- Job: carries the two front wheels over which a rubber track is tensioned. The axle slides fore and aft in its frame but must not turn.
- Datum: the track's middle plane; all sizes in mm.
- Frame: two plates from ±40 to ±44, each with a level slot 17.3 high. They must also keep the axle from shifting sideways.
- Tensioning yoke: two cheeks from ±35.75 to ±39.75, with 21.3 eyes, push the axle forward.
- Wheels: from ±48 to ±74, each on two bearings of 15 bore whose inner rings are 21.4 outside. The rings are to be clamped without clamping the frame.
- Load: up to 820 N on each wheel, when the drive pulls the track over them.
- Exposed to mud; 200 a year.

Sliding without turning calls for flats. The middle is a 21 mm round that fills the yoke's eyes. From 39.75 mm outward it is milled to 17 mm across flats, which slide in the 17.3 mm slots. The full round behind the flats cannot enter a slot, so it keeps the axle between the plates with 0.25 mm of play on each side.

The middle runs on to ±48 mm, 4 mm beyond the plates. The wheel bearings are clamped against that shoulder, and the frame stays free. Journals of 14.99 mm let the bearings slide on, and M12 ends take the nuts.

At the journal's root, 820 N × 13 mm gives 10,700 N mm, or 32 MPa.

I turn it from C45 and nickel-plate it all over, against rust in the slots and under the bearings, which would seize on bare journals. The journals are turned smaller by twice the plating's thickness, so that they measure 14.99 mm when plated.

The model, in build123d:

```python
"""Idler axle."""

from build123d import *

RIM_W = 26
WHEEL_BEARING = (15, 35, 11, 21.4)
JOURNAL = WHEEL_BEARING[0] - 0.01  # g6: the wheels slide off their axles
SLEEVE_D = 21
SPACER_L = 4
FRAME_V, FRAME_T = 40, 4  # two plates inside each track
FRAME_OUT = FRAME_V + FRAME_T
RIM_V = FRAME_OUT + SPACER_L  # inner face of the wheels at the edges
NUT_V = RIM_V + RIM_W
AXLE_THREAD, AXLE_END = 12, NUT_V + 18
JOURNAL_END = NUT_V - 1.5  # the thread runs out under the washer
YOKE_V = FRAME_V - 0.25  # it slides between the frame plates
AXLE_FLATS, FLAT_W = 17, 12  # the idler axle slides on these, and their shoulders keep it between the frame plates
FLAT_V = YOKE_V + FLAT_W / 2


def contour(start, steps, edge=0.5, inside=False):
    """(r, z) along a turned surface from z = start through steps (diameter, end, and a chamfer if it has its own), its outside corners chamfered."""
    way = -1 if inside else 1
    sizes = [None, *(d for d, *_ in steps), None]
    points = []
    for before, (d, end, *own), after in zip(sizes, steps, sizes[2:]):
        size = own[0] if own else edge
        for z, ahead, beside in ((start, 1, before), (end, -1, after)):
            if beside is not None and way * (d - beside) < 3 * size:
                points.append((d / 2, z))
            else:
                points += [(d / 2 - way * size, z), (d / 2, z + ahead * size)][::ahead]
        start = end
    return points


def turned(outside, bore=()):
    """Half the section of a turned piece about z, from its outer and inner contours."""
    bore = bore or [(0, outside[0][1]), (0, outside[-1][1])]
    with BuildSketch(Plane.XZ) as half:
        Polygon(*outside, *bore[::-1], align=None)
    return half.sketch


def axle_contour(d, half):
    """An axle with a middle of that size, bearing journals, and M12 ends."""
    return contour(-AXLE_END, [(AXLE_THREAD, -JOURNAL_END, 1), (JOURNAL, -half), (d, half), (JOURNAL, JOURNAL_END), (AXLE_THREAD, AXLE_END, 1)], 0.4)


IDLER_AXLE = axle_contour(SLEEVE_D, RIM_V)

with BuildPart() as axle:
    revolve(turned(IDLER_AXLE), Axis.Z)
    with Locations(*[(0, y * AXLE_FLATS, z * FLAT_V) for y in (-1, 1) for z in (-1, 1)]):
        Box(AXLE_FLATS, AXLE_FLATS, FLAT_W, mode=Mode.SUBTRACT)

result = axle.part
```
